- Two of these end the swing of a lifting magnet's hand lever, one at each side; 4,000 are needed a year.
- Datum: the steel end face of the lifter's body. The steel behind it is mild, and deep.
- A 5 mm cover lies on that face, with a hole of 19 for the pin.
- The lever is a round bar of 30, lying parallel to the face with its axis 38 out. It lands sideways on the pin, 67 from its own pivot.
- A hand can push with 400 N at 225 from the pivot, so the pin takes 400 × 225 / 67 = 1,340 N. The hand keeps hold of the lever, so blows aren't counted.
- Nothing else holds the pin in place, and it may stand out up to 80.
- Damp workshop air.

The pin is a cantilever: 1,340 N at 38 mm gives 51 N m at the steel face. The shank there is 16.04 across, with a section modulus of 405 mm³, so the stress is 126 MPa. That is modest for 42CrMo4.

The pin is turned from bar, and the shank is ground, because the press fit alone keeps it in: 0.04 mm of interference in a 16 hole over 36 mm. A slim taper at the shank's end starts it straight.

Above the face the pin grows to 18. The shoulder this makes is pressed home on the steel and sets how far the pin stands out. It reaches 70, past the lever's far side at 53. Zinc plating deals with the damp.

CAD program (FreeCAD, mm):

```python
"""Stop pin."""

import FreeCAD as App
import Part
from FreeCAD import Vector

LEAD_IN = 0.5
COVER_T = 5
STOP_D = 18
STOP_PROUD = 65
PIN_EDGE = 1
SHANK_D = 16
SHANK_LENGTH = 36
SHANK_PRESS = 0.04


def pin_outline(d, proud):
    """Half section of a pin whose shoulder, at z = 0, is pressed home against the body's steel end face."""
    shank, tip = (SHANK_D + SHANK_PRESS) / 2, COVER_T + proud
    return [(0, -SHANK_LENGTH), (shank - LEAD_IN, -SHANK_LENGTH), (shank, 3 * LEAD_IN - SHANK_LENGTH), (shank, 0), (d / 2, 0),
            (d / 2, tip - PIN_EDGE), (d / 2 - PIN_EDGE, tip), (0, tip)]


outline = pin_outline(STOP_D, STOP_PROUD)

points = [Vector(x, 0, z) for x, z in outline]
section = Part.Face(Part.makePolygon(points + points[:1]))
result = section.revolve(Vector(0, 0, 0), Vector(0, 0, 1), 360)

Part.show(result)
```
